At the drive end of a linear module, this plate holds the screw's thrust bearings and joins base, roof and coupling housing. Places are given as distance from the centre line/height above the underside. The bearing pair is 28 mm across and 16 mm long, on the axis at 0/31; its retainer needs 2 mm of it proud, and has four M3 on a 41 mm circle, 25° above and below the horizontal. The base offers M4 threads at ±49.5/12, M5 at ±32.5/12 and 3 mm dowels at ±51.7/32. The roof has M3 threads at ±34/48.7. The housing has a 33 mm bore and four M4 screws at the quarters of a 41 mm circle. Thrust is 1,020 N. Two bumpers, each needing 4 mm holes at ±31.5 and ±39.5/37.5, bring 3.7 kN in a crash. A 3 mm key must reach four screws on a 38 mm circle at 45°. A bonding wire ends here; 1,000 a year.

Everything here refers to the bearing axis, so I mill the plate from 25 mm 6061-T6, with bearing seat, dowel holes and seating face in one set-up.

The plate is 15 mm thick. The seat is 14 mm deep, which leaves the bearings 2 mm proud. A 6 mm spigot of 33 mm diameter centres the housing, and also backs the bearings: the shoulder behind them is 7 mm thick, where the plate alone would leave 1 mm.

In a crash the plate tips about its lower edge, so the four base screws share 3.7 × 37/11.5 = 12 kN. Their heads sit in 9 mm counterbores, over 6 mm of metal. I expect about 19 kN of preload, to be tested.

One dowel hole is slotted by 0.8 mm to allow for spacing errors. Four 4.4 mm holes let the key through; the housing covers them later. An M4 thread takes the bonding wire.

CAD program (CadQuery, mm):

```python
"""Motor plate."""

import math
import cadquery as cq

PLATE_T = 15
AXIS_Z = 31  # heights count from the base's underside, which the motor clears by 1
LEAD_IN = 0.4  # chamfer at the mouths of bores and on spigots
MOUTH = 0.6  # by which a chamfer widens a small hole
SLIP = 0.02
SLOT_PLAY = 0.8
CLEAR = {3: 3.4, 4: 4.5, 5: 5.5}  # ISO 273 medium clearance holes
CBORE = {3: 6, 4: 8, 5: 9}  # counterbores for ISO 4762 heads
PITCH = {2.5: 0.45, 3: 0.5, 4: 0.7, 5: 0.8, 6: 1}
BASE_W = 110
BASE_H = 39
SHOULDER_R = 2.5
SOLE_H = 5  # the sole is bevelled at 45 degrees up to the side walls
CORNER_SCREW = (49.5, 12)
INNER_SCREW_Z = 12
END_DOWEL = (51.7, 32)
DOWEL_D = 3
DOWEL_OUT = 5.5
RAIL_Y = 32.5
COVER_HALF = 45
PORT = (34, 48.7)
NUT_PCD = 38
FIXED = (12, 28, 8)  # 7001 angular contact bearing
FIXED_PROUD = 2
INNER_R = 2.6
PLATE_TOP, PLATE_R = 57, 5
PLATE_LOW, PLATE_CBORE, PORT_CBORE = 0.5, 9, 7
PILOT_D, PILOT_H, PILOT_PLAY, RING_SHOULDER_D = 33, 6, 0.03, 24
HOUSING_PCD = 41
KEY_HOLE_D = 4.4  # lets a 3 mm key through to each of the nut's flange screws
EARTH = (43, 26)
EARTH_THREAD = 9
EARTH_DRILL = 11.5
RETAINER_PCD, RETAINER_ANGLE, RETAINER_THREAD, RETAINER_DRILL = 41, 25, 8, 10
BUMPER = (35.5, 37.5)
STEM_PITCH = 8
STEM_HOLE = 4
STEM_SOCKET = 4.5
SIDES = (-1, 1)


def pair(y, z):
    return [(side * y, z) for side in SIDES]


def row(pitch, count, middle=0):
    return [middle + pitch * (i - (count - 1) / 2) for i in range(count)]


def on_circle(diameter, angle, z=0):
    return diameter / 2 * math.cos(math.radians(angle)), z + diameter / 2 * math.sin(math.radians(angle))


def circle_of(diameter, first, z=0):
    """Four places on a circle about (0, z)."""
    return [on_circle(diameter, first + 90 * i, z) for i in range(4)]


def retainer_screws(z=0):
    return [on_circle(RETAINER_PCD, half + side * RETAINER_ANGLE, z) for half in (0, 180) for side in SIDES]


STEMS = [(u, z) for y, z in pair(*BUMPER) for u in row(STEM_PITCH, 2, y)]
INNER_SCREWS = pair(RAIL_Y, INNER_SCREW_Z)


def both_halves(corners):
    return corners + [(-c[0], *c[1:]) for c in reversed(corners)]


def turned(profile):
    """A body of revolution from (radius, place along the axis)."""
    return cq.Workplane("XZ").polyline(profile).close().revolve(360, (0, 0), (0, 1))


def hole(d, depth, mouth=0, cone=None):
    """A hole down from z = 0. mouth: the diameter of its 90 degree chamfer; cone: the diameter of the drill whose point ends it."""
    top = [(mouth / 2, 0), (d / 2, (d - mouth) / 2)] if mouth else [(d / 2, 0)]
    return turned([(0, 0), *top, (d / 2, -depth), (0, -depth - 0.18 * (cone or 0))])


def tapped(size, thread, drilled):
    """A blind tapped hole down from z = 0."""
    core = size - PITCH[size]
    return turned([(0, 0), (size / 2, 0), (size / 2, -thread), (core / 2, -thread), (core / 2, -drilled), (0, -drilled - 0.18 * core)])


def across(x, way, places):
    """Places across the travel whose z points along +x (way = 1) or -x (way = -1)."""
    return [cq.Location(cq.Vector(x, y, z), cq.Vector(0, 1, 0), 90 * way) for y, z in places]


def drill(body, tool, places):
    for place in places:
        body = body.cut(tool.val().moved(place))
    return body


half = BASE_W / 2
corners = both_halves([(half - SOLE_H + PLATE_LOW, PLATE_LOW), (half, SOLE_H), (half, BASE_H, SHOULDER_R),
                       (COVER_HALF, BASE_H, INNER_R), (COVER_HALF, PLATE_TOP, PLATE_R)])
plate = cq.Workplane("YZ").polyline([c[:2] for c in corners]).close().extrude(PLATE_T)
for y, z, radius in (c for c in corners if len(c) == 3):
    plate = plate.edges(cq.selectors.NearestToPointSelector((PLATE_T / 2, y, z))).fillet(radius)

back = cq.Workplane("YZ")
front = cq.Workplane("YZ", origin=(PLATE_T, 0, 0))

# pilot for the housing
plate = (
    plate.copyWorkplane(front)
    .moveTo(0, AXIS_Z)
    .circle((PILOT_D - PILOT_PLAY) / 2)
    .extrude(PILOT_H)
    .faces(">X")
    .edges()
    .chamfer(LEAD_IN)
)

# H7 seat of the 7001 pair, ending within the plate on a shoulder 7 thick
seat = across(0, -1, [(0, AXIS_Z)])
plate = drill(plate, hole(FIXED[1], 2 * FIXED[2] - FIXED_PROUD, FIXED[1] + 2 * LEAD_IN), seat)
plate = drill(plate, hole(RING_SHOULDER_D, PLATE_T + PILOT_H), seat)

plate = drill(plate, tapped(3, RETAINER_THREAD, RETAINER_DRILL), across(0, -1, retainer_screws(AXIS_Z)))
plate = drill(plate, hole(STEM_HOLE, STEM_SOCKET, STEM_HOLE + MOUTH, STEM_HOLE), across(0, -1, STEMS))

plate = (
    plate.copyWorkplane(front)
    .pushPoints(circle_of(HOUSING_PCD, 0, AXIS_Z))
    .hole(4)
    .pushPoints(circle_of(NUT_PCD, 45, AXIS_Z))  # key holes, which the housing closes
    .hole(KEY_HOLE_D)
    .pushPoints(pair(*CORNER_SCREW))
    .cboreHole(CLEAR[4], CBORE[4], PLATE_CBORE)
    .pushPoints(INNER_SCREWS)
    .cboreHole(CLEAR[5], CBORE[5], PLATE_CBORE)
    .pushPoints(pair(*PORT))
    .cboreHole(CLEAR[3], CBORE[3], PORT_CBORE)
)

plate = drill(plate, hole(DOWEL_D + SLIP, DOWEL_OUT, DOWEL_D + MOUTH, DOWEL_D), across(0, -1, pair(*END_DOWEL)))
# Frees the second dowel of a pair along y.
plate = (
    plate.copyWorkplane(back)
    .moveTo(*END_DOWEL)
    .slot2D(SLOT_PLAY + DOWEL_D + SLIP, DOWEL_D + SLIP)
    .cutBlind(DOWEL_OUT)
)

plate = drill(plate, tapped(4, EARTH_THREAD, EARTH_DRILL), across(PLATE_T, 1, [EARTH]))

result = plate
```
